Each end of a worm gearbox's cross shaft needs a removable part that holds its bearing, keeps the oil from the clutch outside and carries the clutch's coil. Along the shaft from the gearbox's middle, the housing's bore is 90 mm from 20 to 41 and 92 mm from 42 on, with a snap ring's face at 44.1; a 6004 bearing (42 mm outside) lies from 22 to 34 with a 0.2 mm shim outside it, a 20 × 35 × 7 lip seal from 35 to 42, and the coil, with a 36 mm centring bore and three M4 screws on a 47 mm circle, seats at 58. Worm forces load the bearing with about 650 N radially and 145 N outward, the part must come out without a press, and 300 are needed a year.

Bearing, seal and housing fit must share one axis, so I turn those seats and the rim in one chucking from 6061.

The rim is 89.95 mm, a sliding fit in the 90 mm bore, with an O-ring at 30 to hold the oil. It ends at 44.1 against the snap ring, which takes the outward push. The bearing seat is 42.02 mm, so the outer ring slides in by hand and the shim behind it can be changed. Its shoulder stands at 34.2.

Past the snap ring the body narrows to 64 mm, which leaves room to fit the ring. It ends in the coil's seat at 58 and a 35.95 mm spigot that centres the coil. With the coil off, the three M4 holes serve to pull the carrier out.

A ring-shaped recess from the oil side, 52 to 78 mm across, takes out metal that carries little. It leaves 5 mm around the bearing and 3.6 mm under the O-ring groove.

CAD program (CadQuery, mm):

```python
"""Bearing carrier."""

import cadquery as cq

SLIDING = 0.02  # play of a bearing's outer ring that is pushed in by hand (H7)
PITCH = {3: 0.5, 4: 0.7, 5: 0.8, 6: 1.0, 8: 1.25, 10: 1.5, 12: 1.75}


def turned(profile):
    """A round piece, from the corners of its half section given as (diameter, z)."""
    return cq.Workplane("XZ").polyline([(d / 2, z) for d, z in profile]).close().revolve(360, (0, 0, 0), (0, 1, 0))


def sleeve(bore, outside, z0, z1):
    return [(bore, z0), (outside, z0), (outside, z1), (bore, z1)]


def groove(d, root, z0, z1):
    return [(d, z0), (root, z0), (root, z1), (d, z1)]


def ring_groove(bore, z, cord=3.0):
    """For a static O-ring on a spigot: 20% squeeze."""
    return groove(bore - 0.05, bore - 1.6 * cord, z - cord * 2 / 3, z + cord * 2 / 3)


def tap_room(d, depth):
    """The room that drilling and tapping leave, going down from the origin."""
    core = round(d - PITCH[d] + 0.001, 1)
    deep = depth + 3 * PITCH[d]
    return turned([(0, 0.01), (d, 0.01), (d, -depth), (core, -depth), (core, -deep), (0, -deep - 0.18 * core)])


def on_rims(*rims):
    """Picks the circular edges given as (diameter, z)."""
    return lambda e: e.geomType() == "CIRCLE" and any(
        abs(e.radius() - d / 2) < 1e-3 and abs(e.Center().z - z) < 1e-3 for d, z in rims
    )


CARRIER_D = 90
CARRIER_ENDS = (20, 44)
COIL_FOOT = 58
COIL_CIRCLE = 47
CROSS_BEARING = 22
OIL_SEAL = 35
BEARING_SHIM = 0.2  # between the bearing and its shoulder; picked at assembly for an end play of 0.1 of the cross shaft, so that the clutches' air gaps stay as set
CARRIER_RING = 30
SEAT_42 = 42 + SLIDING
CARRIER_RIM = [end + 0.1 for end in CARRIER_ENDS]
SHOULDER = CROSS_BEARING + 12 + BEARING_SHIM
CARRIER = [
    (SEAT_42, CARRIER_RIM[0]),
    (CARRIER_D - 0.05, CARRIER_RIM[0]),
    *ring_groove(CARRIER_D, CARRIER_RING),
    (CARRIER_D - 0.05, CARRIER_RIM[1]),
    (64, CARRIER_RIM[1]),
    (64, COIL_FOOT),
    (35.95, COIL_FOOT),
    (35.95, COIL_FOOT + 2.5),
    (24, COIL_FOOT + 2.5),
    (24, OIL_SEAL + 7),
    (35, OIL_SEAL + 7),
    (35, SHOULDER),
    (SEAT_42, SHOULDER),
]
CARRIER_RECESS = sleeve(52, 78, CARRIER_RIM[0], CARRIER_ENDS[1] - 5)

carrier = (
    turned(CARRIER)
    .edges()
    .filter(on_rims((CARRIER_D - 0.05, CARRIER_RIM[0])))
    .chamfer(1)
    .edges()
    .filter(
        on_rims(
            (SEAT_42, CARRIER_RIM[0]),
            (CARRIER_D - 0.05, CARRIER_RIM[1]),
            (64, COIL_FOOT),
            (35.95, COIL_FOOT + 2.5),
            (35, SHOULDER),
        )
    )
    .chamfer(0.5)
)

coil_tap = tap_room(4, 9).val()
coil_holes = (
    cq.Workplane("XY", origin=(0, 0, COIL_FOOT))
    .polarArray(COIL_CIRCLE / 2, 60, 360, 3)
    .eachpoint(lambda loc: coil_tap.moved(loc), useLocalCoordinates=True)
)

result = carrier.cut(coil_holes).cut(turned(CARRIER_RECESS))
```
